On a robot joint's motor shaft, one sleeve has to carry the magnets, a slipping brake wheel and an encoder ring. Datum: the outer face of the shaft's bearing, from which all heights are measured.

- Shaft: 18.03 mm across, ending at 23 mm.
- The sleeve backs the bearing's inner ring, 23.8 mm across, and must not touch the outer one.
- Magnet ring: 33 mm bore, 16 mm long, from 2.5 mm.
- Brake wheel: 22 mm bore, 1 mm thick, from 23 mm. Under it lie a shim and a wave spring, 32 mm across and 2.9 mm high together, which push it up with as much as 400 N. It slips at up to 1 N m.
- Encoder ring: 20 H7 bore, 2 mm thick, from 26.5 mm.
- The motor's winding leaves 45.6 mm free.
- 3,030 rpm. 6,000 needed a year.

Every neighbour is a ring on one axis, so the hub is a stepped sleeve, turned from free-cutting steel. Its 18 mm bore is a press fit on the shaft.

The steps follow the stack. A 23.4 mm nose stays inside the bearing's inner ring. The magnets are bonded on 32.96 mm against a collar 36 mm across. Even the full 1 N m would load the bond with only 61 N over 1,657 mm², or 0.04 MPa, so glue is enough. The collar's other face, at 20.1 mm, is the floor for the spring.

The wheel turns on a 21.9 mm seat. Above it a groove 21 mm across and 1.3 mm wide takes a standard 22 mm snap ring, which holds the 400 N and still lets the stack come apart, once the encoder ring above it has been drawn off.

The encoder ring is pressed on a 20.04 mm seat at the end, past the shaft, where the wall is 1 mm.

CAD program (CadQuery, mm):

```python
"""Large rotor hub. The bearing's outer face, from which the brief measures heights, lies at z = -17."""

import cadquery as cq

BEARINGS = {"6804": (20, 32, 7, 23.8)}  # bore, outside, width, inner ring
LEAD = 0.4  # lead-in chamfer
SLIP = 0.02  # play a side at pilots and bonded seats
RING_TIGHT = 0.02
CAP_LIP = 1
MAGNET_OVER = 1  # rotor past each end of the stack
WAVE_HIGH = 2.4
WHEEL_THICK = 1
CLIP_THICK = 1.2
CLIP_DEEP = 0.5
SHIM_THICK = 0.5
RING_THICK = 2


class Large:
    """One size of joint. Its axis is z, with the lid up; the side port points along x, and the two axes cross at the origin."""

    seat = -29  # z of the bulkhead's face
    rear = "6804"
    seal = (24, 30, 4)  # shaft, outside, width
    stack_z = -13.5
    stack = 14
    coil = 3.5  # end winding
    rotor_bore = 33
    wheel_bore = 22
    wave = (4.8, 0.35, 3, 5, 400)  # the nested wave spring under the brake wheel: width, thickness, waves, turns, newtons

    rear_z = seat + seal[2] + CAP_LIP
    lip_z = rear_z + BEARINGS[rear][2]
    hub_bore = BEARINGS[rear][0] - 2
    stack_top = stack_z + stack
    wheel_z = stack_top + coil + 2
    wave_z = wheel_z - SHIM_THICK - WAVE_HIGH
    ring_z = wheel_z + 3.5


def half_section(points):
    """The sketch of a round piece, from corners (r, z)."""
    return cq.Workplane("XZ").polyline(points).close()


def ring_section(inner, outer, z0, z1):
    return half_section([(inner, z0), (outer, z0), (outer, z1), (inner, z1)])


def turned_section(outside, inside):
    """The sketch between two profiles, both listed from the bottom up."""
    return half_section(outside + inside[::-1])


def hub_profiles(m):
    """The nose clamps the rear bearing's inner ring; then come the seats of rotor, brake wheel and encoder ring."""
    rotor, wheel, bore, top = m.rotor_bore / 2 - SLIP, m.wheel_bore / 2 - 0.05, m.hub_bore / 2, m.ring_z + RING_THICK
    nose, collar, ring = BEARINGS[m.rear][3] / 2 - 0.2, max(rotor + 1.5, wheel + m.wave[0] + 0.3), m.wheel_bore / 2 - 1 + RING_TIGHT
    rotor_z, rotor_top = m.stack_z - MAGNET_OVER, m.stack_top + MAGNET_OVER
    return ([(nose, m.lip_z), (nose, rotor_z), (rotor - LEAD, rotor_z), (rotor, rotor_z + LEAD),
             (rotor, rotor_top), (collar, rotor_top), (collar, m.wave_z), (wheel, m.wave_z), (wheel, m.ring_z - 0.3),
             (wheel - 0.3, m.ring_z), (ring, m.ring_z), (ring, top - 0.3), (ring - 0.3, top)],
            [(bore + LEAD, m.lip_z), (bore, m.lip_z + LEAD), (bore, top)])


def hub_groove(m):
    """DIN 471 groove: radius, from, to."""
    return m.wheel_bore / 2 - CLIP_DEEP, m.wheel_z + WHEEL_THICK - 0.1, m.wheel_z + WHEEL_THICK + CLIP_THICK


def make_rotor_hub(m):
    r, z0, z1 = hub_groove(m)
    hub = turned_section(*hub_profiles(m)).revolve(360, (0, 0), (0, 1))
    groove = ring_section(r, r + 1, z0, z1).revolve(360, (0, 0), (0, 1))
    return hub.cut(groove)


result = make_rotor_hub(Large)
```
